Each of these parts forms one pair of legs for a spraying drone, with its top held under the frame. Use the centre of its top axis as datum, in the part's own plane, which leans 9° from upright. Four 8 mm wide clamps for 18 mm tube grip it at x = ±54 and ±160. The legs are welded onto horizontal 18 mm skid tubes that cross at x = ±320, 437 mm down, and an 18 mm crossbar is welded between them 276 mm down. A tank fills the space within x = ±175, starting 17 mm below the top axis. In a hard landing each foot takes 200 N upwards. The legs stand in wet fields, and 400 parts are needed a year.

One length of 18 x 1.5 mm 6061 tube with two bends makes both legs and the top, so there is no joint at the bends or the clamps. With the crossbar's help left out, bending is greatest at the outer clamp's edge: 200 N x 156 mm / 296 mm³ = 105 MPa, far from any weld and well below the alloy's yield of about 240 MPa as T6. The crossbar relieves the clamp's edge so far that bending is then greatest at its own weld, where the leg bears 200 N x 43 mm / 296 mm³ = 29 MPa, against a yield of about 110 MPa in welded metal.

The legs splay 15°, which brings them down outside the tank. The bends have a 45 mm radius and start at x = 168, just beyond the clamp's edge at 164; a 55 mm radius would start under the clamp. The outside of each bend stretches by 9 / 45 = 20%, about twice what T6 tube stands, so the tube is bent as T4 and aged to T6 before it is welded.

Both feet are notched to fit round the skid tubes, with the notch turned to allow for the 9° lean. Once welded, the feet are closed, so a 3 mm hole under the middle of the top lets the hot gas out.

CAD program (CadQuery, mm):

```python
"""Leg hoop."""

import math
import cadquery as cq

SIDES = (-1, 1)


def sin(degrees):
    return math.sin(math.radians(degrees))


def cos(degrees):
    return math.cos(math.radians(degrees))


def tan(degrees):
    return math.tan(math.radians(degrees))


FRAME_Z = 456
LEG_D, LEG_WALL, LEG_BEND_R, LEG_SPLAY, LEG_LEAN = 18, 1.5, 45, 15, 9
PAD_T = 4
TAPE_T = 0.3
SKID_Z = LEG_D / 2 + PAD_T + TAPE_T
TRACK = 640
CLAMP_H = 11
HOOP_Z = FRAME_Z - CLAMP_H
HOOP_DROP = (HOOP_Z - SKID_Z) / cos(LEG_LEAN)
HOOP_HALF = TRACK / 2 - HOOP_DROP * tan(LEG_SPLAY)
COPE, WELD_VENT = 3, 3  # a notched end stops this short of the other tube's axis

foot_x, foot_z = TRACK / 2 - COPE * sin(LEG_SPLAY), -HOOP_DROP + COPE * cos(LEG_SPLAY)

# each bend starts and ends this far from its corner
setback = LEG_BEND_R * tan((90 - LEG_SPLAY) / 2)
bend_x, bend_z = HOOP_HALF + setback * sin(LEG_SPLAY), -setback * cos(LEG_SPLAY)
path = (
    cq.Workplane("XZ")
    .moveTo(-foot_x, foot_z)
    .lineTo(-bend_x, bend_z)
    .tangentArcPoint((-HOOP_HALF + setback, 0), relative=False)
    .lineTo(HOOP_HALF - setback, 0)
    .tangentArcPoint((bend_x, bend_z), relative=False)
    .lineTo(foot_x, foot_z)
)

foot = cq.Plane(
    origin=(-foot_x, 0, foot_z),
    xDir=(0, 1, 0),
    normal=(sin(LEG_SPLAY), 0, cos(LEG_SPLAY)),
)
hoop = (
    cq.Workplane(foot)
    .circle(LEG_D / 2)
    .circle(LEG_D / 2 - LEG_WALL)
    .sweep(path)
)

for side in SIDES:
    skid = cq.Plane(
        origin=(side * TRACK / 2, 0, -HOOP_DROP),
        xDir=(1, 0, 0),
        normal=(0, cos(LEG_LEAN), sin(LEG_LEAN)),
    )
    hoop = hoop.cut(cq.Workplane(skid).circle(LEG_D / 2).extrude(LEG_D, both=True))  # notched for the skid

# weld vent, through the lower wall only
hoop = hoop.cut(cq.Workplane("XY").circle(WELD_VENT / 2).extrude(-LEG_D))

result = hoop
```
